- Carries a liquid bar beside a cleaning head, and is clamped between the head and a tool's arm.
- Datum: head's centreline, y toward the wide end (mm).
- Head: three bosses, 12 across and 7.2 high, at (0, 16.5) and (±31, 138), with rubber rings 13.2 across. The arm's M6 screws enter them.
- Hose nuts already on the head: 25 across at (0, 41), 19.5 at (0, 123). Their hoses stay on, so the plate goes on from the left.
- Bar: 19 wide, along the left flank, which starts at (-9, 0) and leans out 15°. Six posts, 9 across, stand 2.3 above it, 10.5 out from the flank, from 12.3 along it at 24.5 pitch. They take countersunk M6 x 20 screws.
- Liquid: R 1/8 fitting above, a 6 hole in the bar below, mid-row; 0.5 bar.
- 15 to 60 °C, dilute ammonia and peroxide; 120 a year.

The plate holds a pipe thread and stays under screw load, where PTFE would creep. ETFE resists the same liquid and creeps far less, so I mill the plate from it, 10 mm thick.

In plan it has a long arm over the bar, a short one over the tip and a curved one over the wide end. The right side is open, so it slides in past both hoses. Cut-outs of 14.5 and 10 mm radius clear their nuts.

Sockets 7 mm deep drop over the 7.2 mm bosses, so the plate rests on the boss tops alone and the arm clamps 3 mm of it. At 12.6 mm wide they leave 0.3 mm all round for heat growth, and still squeeze the rubber rings.

Post sockets 2.6 mm deep keep the posts from bottoming, so the screws close the stack. The port is tapped through, and a recess 12.6 wide and 1.15 deep below it takes an O-ring.

CAD program (CadQuery, mm):

```python
"""Mounting plate."""

from math import cos, radians, sin, sqrt, tan
import cadquery as cq

HALF = 9
SIDE_ANGLE = 15
EDGE_R, LEAD_IN = 1, 0.3
MOUNTS = [(0, 16.5), (-31, 138), (31, 138)]
CONDUIT_AT, PURGE_AT = (0, 41), (0, 123)
RP_8 = (9.73, 0.907, 8.6)
M6_HEAD = (11, 12, 6.6)
GLAND_H = 1.15
BODY_Y = (0.2, 19.2)
BODY_R = 5
SCREW_X, SCREW_Y, SCREW_PITCH, SCREW_N = 12.3, 10.5, 24.5, 6
INLET_GLAND_D = 12.6
PLATE_T, PLATE_FRONT_Y, PLATE_R, PLATE_INSET, PLATE_CORNER_R = 10, -1.6, 150.5, 2, 3
CONDUIT_CLEAR_R, PURGE_CLEAR_R = 14.5, 10
SOCKET_D, SOCKET_H = 12.6, 7  # the plate sits on the bosses' tops alone, with play round them for its growth
POST_SOCKET_D, POST_SOCKET_H = 9.4, 2.6
SIDE = cq.Location((-HALF, 0, 0), (0, 0, 1), 90 + SIDE_ANGLE)
SCREWS = [(SCREW_X + i * SCREW_PITCH, SCREW_Y) for i in range(SCREW_N)]
INLET = (SCREW_X + (SCREW_N - 1) * SCREW_PITCH / 2, SCREW_Y)


def beside(x, y):
    """A point of the bar, in the head's axes."""
    return (SIDE * cq.Location((x, y, 0))).toTuple()[0][:2]


def on_side(half, along):
    """A point of the right-hand slanted line that crosses y = 0 at x = half."""
    a = radians(SIDE_ANGLE)
    across = half * cos(a)
    return across * cos(a) + along * sin(a), -across * sin(a) + along * cos(a)


def side_at_radius(half, r):
    """Where that line meets the circle r about the origin."""
    return on_side(half, sqrt(r**2 - (half * cos(radians(SIDE_ANGLE))) ** 2))


def plate_body():
    """A long arm over the bar, a short one over the tip and a curved one over the wide end."""
    a = radians(SIDE_ANGLE)
    inner_r = PURGE_AT[1] + PURGE_CLEAR_R
    slope = tan(a)
    left, right = HALF + BODY_Y[1] / cos(a), HALF - PLATE_INSET
    y0 = PLATE_FRONT_Y

    lean = (CONDUIT_CLEAR_R - PURGE_CLEAR_R) / (PURGE_AT[1] - CONDUIT_AT[1])
    touch = (-sqrt(1 - lean**2), lean)
    conduit_touch = tuple(c + t * CONDUIT_CLEAR_R for c, t in zip(CONDUIT_AT, touch))
    purge_touch = tuple(c + t * PURGE_CLEAR_R for c, t in zip(PURGE_AT, touch))
    mouth = (CONDUIT_AT[0] - CONDUIT_CLEAR_R * sin(a), CONDUIT_AT[1] - CONDUIT_CLEAR_R * cos(a))
    outer_left = side_at_radius(left, PLATE_R)

    body = (
        cq.Workplane("XY")
        .moveTo(-left - y0 * slope, y0)
        .lineTo(right + y0 * slope, y0)
        .lineTo(*on_side(right, CONDUIT_AT[1] * cos(a) - CONDUIT_CLEAR_R))
        .lineTo(*mouth)
        .threePointArc((CONDUIT_AT[0] - CONDUIT_CLEAR_R, CONDUIT_AT[1]), conduit_touch)
        .lineTo(*purge_touch)
        .threePointArc(
            (PURGE_AT[0] - PURGE_CLEAR_R * sqrt(0.5), PURGE_AT[1] + PURGE_CLEAR_R * sqrt(0.5)),
            (0, inner_r),
        )
        .threePointArc((inner_r * sin(a / 2), inner_r * cos(a / 2)), side_at_radius(right, inner_r))
        .lineTo(*side_at_radius(right, PLATE_R))
        .threePointArc((0, PLATE_R), (-outer_left[0], outer_left[1]))
        .close()
        .extrude(PLATE_T)
    )
    body = body.edges("|Z").edges("<X").fillet(PLATE_CORNER_R)
    body = body.edges("|Z").edges("<Y").edges("<X").fillet(BODY_R)
    return (
        body.edges("|Z")
        .filter(lambda e: abs(e.Center().x - right - e.Center().y * slope) < 0.01)
        .fillet(PLATE_CORNER_R)
    )


def from_below(points):
    """Points as seen on the underside, where y runs the other way."""
    return [(x, -y) for x, y in points]


screws = [beside(*at) for at in SCREWS]

plate = plate_body().faces(">Z").edges().fillet(EDGE_R)
plate = (
    plate.faces(">Z")
    .workplane(origin=(0, 0, 0))
    .pushPoints(MOUNTS)
    .cskHole(M6_HEAD[2], M6_HEAD[2] + 2 * LEAD_IN, 90)
)
plate = (
    plate.faces("<Z")
    .workplane(origin=(0, 0, 0))
    .pushPoints(from_below(MOUNTS))
    .cskHole(SOCKET_D, SOCKET_D + 2 * LEAD_IN, 90, SOCKET_H)
)
plate = (
    plate.faces("<Z")
    .workplane(origin=(0, 0, 0))
    .pushPoints(from_below(screws))
    .hole(POST_SOCKET_D, POST_SOCKET_H)
)
plate = (
    plate.faces(">Z")
    .workplane(origin=(0, 0, 0))
    .pushPoints(screws)
    .cskHole(M6_HEAD[2], M6_HEAD[1], 90)
)
plate = (
    plate.faces("<Z")
    .workplane(origin=(0, 0, 0))
    .pushPoints(from_below([beside(*INLET)]))
    .cboreHole(RP_8[0], INLET_GLAND_D, GLAND_H)
)

result = plate
```
